Each arm of a quadcopter folds down for transport. Design the fixed half of its hinge.

Datum: the arm's axis at the plane where the halves meet; x outward, z up.
- Inboard: a carbon tube, 50 mm outside, 46 inside, ending at x = -14.
- The moving half turns on an 8 mm pin across the arm at x = 8, z = -31, in plain bushes of 10 mm outside diameter. Its ears stand 20.3 mm apart.
- Its face has a notch on each side, z = -0.3 to 19.1, 7.5 mm deep, to stop twist.
- A latch link with an 8 mm wide eye pushes outward with 1 kN on a 6 mm pin at x = -9, z = 41, and swings 170° over the top. The shut lever rests at z = 47.5.
- Lift puts 230 N m on the joint and closes it.
- Two 7.5 mm leads and one of 3.5 mm pass through the middle.
- Number needed: 800 a year.

Lift pushes the faces together at the top and pulls on the pin below. From the pin to the top of the sleeve is 59.5 mm, so 230 N m makes 3.9 kN at each. On 20 mm of 8 mm pin that is 24 MPa, which plain bushes carry.

The body is a 57 mm sleeve in 6061-T6, milled from an extruded section whose ribs become the clamp lug below and the latch fork above. The tube enters 58 mm and stops where the bore narrows to 44 mm, still wide enough for the leads. Two M4 screws close the slit lug, and holes for four blind rivets secure the tube against pulling out or turning. The slit is cut by an 80 mm saw centred at z = -62, 22 mm below the lug, which leaves room for an arbor collar of up to 40 mm. A 50 mm saw would cut to the same depth with its centre only 7 mm below the lug, where the collar of its 13 mm arbor does not fit.

A 20 mm tongue fills the gap between the ears. Two teeth, 18 mm high and 7 mm long, enter the notches and limit twist. Each has 0.1 mm above it and 1.3 mm below, so only one bears at a time, and the pin takes the equal force the other way. The fork is 22 mm wide with an 8.3 mm slot for the link's eye; its flat top is the lever's rest.

CAD program (build123d, mm):

```python
"""Inner hinge. The fixed half; x = 0 is the face that the outer half closes on."""

import math
from typing import NamedTuple
from build123d import *

TUBE_BORE = 50.1
LUG_W, LUG_L, LUG_DROP, BLEND = 20, 24, 40, 5.5
CLAMP_SCREWS, CLAMP_DROP = (6, 17), 35
SLIT, SAW_D, SAW_DROP = 2, 80, 62  # the saw's centre runs low enough for its arbor's collar to pass under the lug
SLEEVE_D = 57
INNER_L = 72
SLEEVE_BORE = 44
INNER_STOP = 14
PIVOT = (8, -31)
KNUCKLE_R = 8
TONGUE_W = 20
BUSH_D = 10
TOOTH_Z, TOOTH_L = (1, 19), 7
INNER_RIVETS = (-24, -54)
RIVET_HOLE = 4.9
LINK_AT = (-9, 41)
LEVER_AT = (8, 39)
LATCH_PIN_D = 6
LATCH_W = 22
EYE_SLOT = 8.3
LEVER_BAR = (8.5, 13.5)
FORK_SAW_AT = 72
PITCH = {3: 0.5, 4: 0.7, 5: 0.8, 6: 1, 8: 1.25}
CLEAR = {3: 3.4, 4: 4.5, 5: 5.5, 6: 6.6, 8: 9}
X = Vector(1, 0, 0)
Y = Vector(0, 1, 0)


class Bore(NamedTuple):
    """A hole from a point on the surface. kind: drill, ream, tap (blind) or tap through."""
    at: tuple
    along: Vector
    d: float
    depth: float
    kind: str = "drill"
    sink: float = 0
    fine: float = 0

    @property
    def pitch(self):
        return self.fine or PITCH[self.d]

    @property
    def core(self):
        return round(self.d - self.pitch, 2) if "tap" in self.kind else self.d

    @property
    def drilled(self):
        return self.depth + 2 * self.pitch if self.kind == "tap" else self.depth


def drill(bores):
    """Takes the holes out of the part that is being built; blind threads end in the drill's point."""
    cutters = []
    for b in bores:
        mouth = Plane(b.at, z_dir=b.along)
        cutters.append(Solid.make_cylinder(b.d / 2, b.depth, mouth))
        if b.kind == "tap":
            cutters.append(Solid.make_cylinder(b.core / 2, b.drilled, mouth))
            cutters.append(Solid.make_cone(b.core / 2, 0, 0.3 * b.core, mouth.offset(b.drilled)))
        if b.sink:
            cutters.append(Solid.make_cone(b.sink / 2, 0, b.sink / 2, mouth))
    add(cutters, mode=Mode.SUBTRACT)


def contour(*corners):
    """A face through the corners (x, y); a third number rounds that corner."""
    points, edges, ends = [Vector(c[0], c[1]) for c in corners], [], []
    for k, (corner, p) in enumerate(zip(corners, points)):
        back, on = (points[k - 1] - p).normalized(), (points[(k + 1) % len(points)] - p).normalized()
        radius, half = corner[2] if len(corner) > 2 else 0, math.radians(back.get_angle(on)) / 2
        ends.append((p + back * radius / math.tan(half), p + (back + on).normalized() * radius * (1 / math.sin(half) - 1), p + on * radius / math.tan(half)) if radius else (p, None, p))
    for (start, middle, end), (following, _, _) in zip(ends, ends[1:] + ends[:1]):
        if middle is not None:
            edges.append(Edge.make_three_point_arc(start, middle, end))
        if (following - end).length > 1e-5:
            edges.append(Edge.make_line(end, following))
    return Face(Wire(edges))


def prism(face, plane, start, end, mode=Mode.ADD):
    """Extrudes the face between two offsets of the plane."""
    extrude(plane.offset(start) * face, amount=end - start, dir=plane.z_dir, mode=mode)


def rod(d, at, along, length, mode=Mode.ADD):
    add(Solid.make_cylinder(d / 2, length, Plane(at, z_dir=along)), mode=mode)


def ribbed(d, *ribs):
    """The section of a clamp sleeve: a disc with ribs (width, reach up or down) blended into it."""
    with BuildSketch() as section:
        Circle(d / 2)
        for width, reach in ribs:
            with Locations((0, reach / 2)):
                Rectangle(width, abs(reach))
        roots = [v for v in section.vertices() if abs(math.hypot(v.X, v.Y) - d / 2) < 1e-4 and any(abs(abs(v.X) - w / 2) < 1e-4 for w, _ in ribs)]
        if roots:
            fillet(roots, BLEND)
    return section.sketch.face()


def saw_cut(start, end, z, width):
    """What a slitting saw takes on its way along x at the height z."""
    r = SAW_D / 2
    prism(contour((start - r, z - r, r), (end + r, z - r, r), (end + r, z + r, r), (start - r, z + r, r)), Plane.XZ, -width / 2, width / 2, Mode.SUBTRACT)


def clamp_holes(xs, drop=CLAMP_DROP, m=4):
    """Screws across a slit lug: clear in one half, tapped in the other."""
    return [b for x in xs for b in (Bore((x, LUG_W / 2, -drop), -Y, CLEAR[m], LUG_W / 2), Bore((x, -SLIT / 2, -drop), -Y, m, (LUG_W - SLIT) / 2, "tap through"))]


def rivet_holes(xs, d=SLEEVE_D):
    return [Bore((x, s * d / 2, 0), -s * Y, RIVET_HOLE, 8) for x in xs for s in (1, -1)]


STRIP = SLEEVE_D / 2 + 0.5  # a narrow flat stays between the lugs under each sleeve
FORK_TOP, LUG_ROOT = LEVER_AT[1] + LEVER_BAR[0], 26
INNER_PIN_HOLES = [Bore((PIVOT[0], TONGUE_W / 2, PIVOT[1]), -Y, BUSH_D, TONGUE_W, "ream"), Bore((LINK_AT[0], LATCH_W / 2, LINK_AT[1]), -Y, LATCH_PIN_D, LATCH_W, "ream")]
INNER_CLAMP = clamp_holes([x - INNER_L for x in CLAMP_SCREWS])

lug, (px, pz), r = LUG_L - INNER_L, PIVOT, KNUCKLE_R
with BuildPart() as half:
    prism(ribbed(SLEEVE_D, (LUG_W, -LUG_DROP)), Plane.YZ, -INNER_L, -LUG_ROOT)
    prism(ribbed(SLEEVE_D, (LUG_W, -LUG_DROP), (LATCH_W, FORK_TOP)), Plane.YZ, -LUG_ROOT, 0)
    prism(contour((-INNER_L, 30), (-INNER_L, -LUG_DROP, 2), (lug, -LUG_DROP, 2), (lug, -STRIP, BLEND), (-19, -STRIP, BLEND), (-6, pz - r, 8), (0, pz - r),
                  (0, FORK_TOP, 7), (-16, FORK_TOP, 7), (-LUG_ROOT, 32), (-LUG_ROOT, 30)), Plane.XZ, -40, 40, Mode.INTERSECT)
    prism(contour((0, pz - r), (px + r, pz - r, r), (px + r, pz + r, r), (0, pz + r)), Plane.XZ, -TONGUE_W / 2, TONGUE_W / 2)
    with BuildSketch(Plane.YZ):  # two teeth limit the twist
        Circle(SLEEVE_D / 2)
        with Locations((0, sum(TOOTH_Z) / 2)):
            Rectangle(SLEEVE_D + 2, TOOTH_Z[1] - TOOTH_Z[0], mode=Mode.INTERSECT)
    extrude(amount=TOOTH_L)
    rod(SLEEVE_BORE, (-INNER_L, 0, 0), X, 100, Mode.SUBTRACT)
    rod(TUBE_BORE, (-INNER_L, 0, 0), X, INNER_L - INNER_STOP, Mode.SUBTRACT)
    saw_cut(-INNER_L - SAW_D, lug, -SAW_DROP, SLIT)
    saw_cut(-INNER_L, SAW_D, FORK_SAW_AT, EYE_SLOT)
    drill(INNER_PIN_HOLES + INNER_CLAMP + rivet_holes(INNER_RIVETS))

result = half.part
```
